Rotary encoders stand upright on the joints of a workshop arm, where slings, tools and dripping oil can hit them. Each needs a guard that a fitter can lift off without unplugging the encoder. 360 a year.

Measured from the step on which the guard stands:
- The seat is a round neck of 59.9 mm, 15 high. It has two M4 threads 7.5 up, 45° to each side of the plug.
- The encoder is 36 in diameter and reaches from 15 to 55.
- Its plug leaves sideways at 45. It is up to 15 thick and reaches 52 mm out from the axis. It is tightened before the guard goes on.
- At one joint a lifting eye turns as close as 47 mm to the axis.

The guard has to slide down over a plug that is already in place, so the main feature is a slot from its mouth. The slot is 22 wide, 3.5 mm more than the plug on each side, and 57 long, which clears the plug's top at 52.5.

I turn the cup from aluminium, bored from its mouth, and mill the slot. 360 a year is too few for a moulding tool, and aluminium doesn't rust where the coating would be knocked off.

The 60 mm bore locates on the neck with 0.1 mm of play. A 3 mm wall brings the outside to 66, well inside the lifting eye's 47 mm radius. The floor lies at 60, so the encoder has 5 mm of air above it.

Two 4.5 mm holes at ±45° take the M4 screws. The floor is 3 mm thick, and the cup ends with it at 63, flat and closed, so that dripping oil runs off outside. A rim above the floor would catch the oil in a dish 60 mm wide, and a hole to drain the dish would let it down onto the encoder, 5 mm below the floor.

The part in FreeCAD (millimetres):

```python
"""Sensor cup."""

from math import cos, radians, sin

import FreeCAD as App
import Part
from FreeCAD import Vector

NECK_L = 15
CUP_D, CUP_BORE, CUP_L, CUP_FLOOR, CUP_SCREWS = 66, 60, 63, 60, (45, -45)  # flat and closed on top, so that oil runs off outside
WINDOW_W, WINDOW_L, WINDOW_R = 22, 57, 6  # open to the cup's mouth, so that it goes on over the tightened plug


def polar(r, angle, z):
    return Vector(r * cos(radians(angle)), r * sin(radians(angle)), z)


def half_section(*corners):
    """The section of a turned piece from (diameter, height) corners; a third number chamfers that corner."""
    ends = [Vector(c[0] / 2, 0, c[1]) for c in corners]
    points = []
    for i, (d, z, *edge) in enumerate(corners):
        if edge:
            for neighbour in (ends[i - 1], ends[(i + 1) % len(ends)]):
                points.append(ends[i] + (neighbour - ends[i]).normalize() * edge[0])
        else:
            points.append(ends[i])
    return Part.Face(Part.makePolygon(points + points[:1]))


def cup_holes(outside, angles):
    return [Part.makeCylinder(4.5 / 2, 5, polar(outside / 2, a, NECK_L / 2), polar(-1, a, 0)) for a in angles]


def plug_slot(length):
    """The way for an encoder's plug, from the mouth of its cup."""
    slot = Part.makeBox(CUP_D, WINDOW_W, 2 * length, Vector(0, -WINDOW_W / 2, -length))
    return slot.makeFillet(WINDOW_R, [e for e in slot.Edges if e.BoundBox.XLength > CUP_D / 2])


CUP_HOLES = cup_holes(CUP_D, CUP_SCREWS)

section = half_section((CUP_BORE, 0, 0.5), (CUP_D, 0, 0.5), (CUP_D, CUP_L, 0.5), (0, CUP_L), (0, CUP_FLOOR), (CUP_BORE, CUP_FLOOR))
part = section.revolve(Vector(0, 0, 0), Vector(0, 0, 1), 360)
part = part.cut(plug_slot(WINDOW_L))
for hole in CUP_HOLES:
    part = part.cut(hole)

result = part.removeSplitter()
Part.show(result)
```
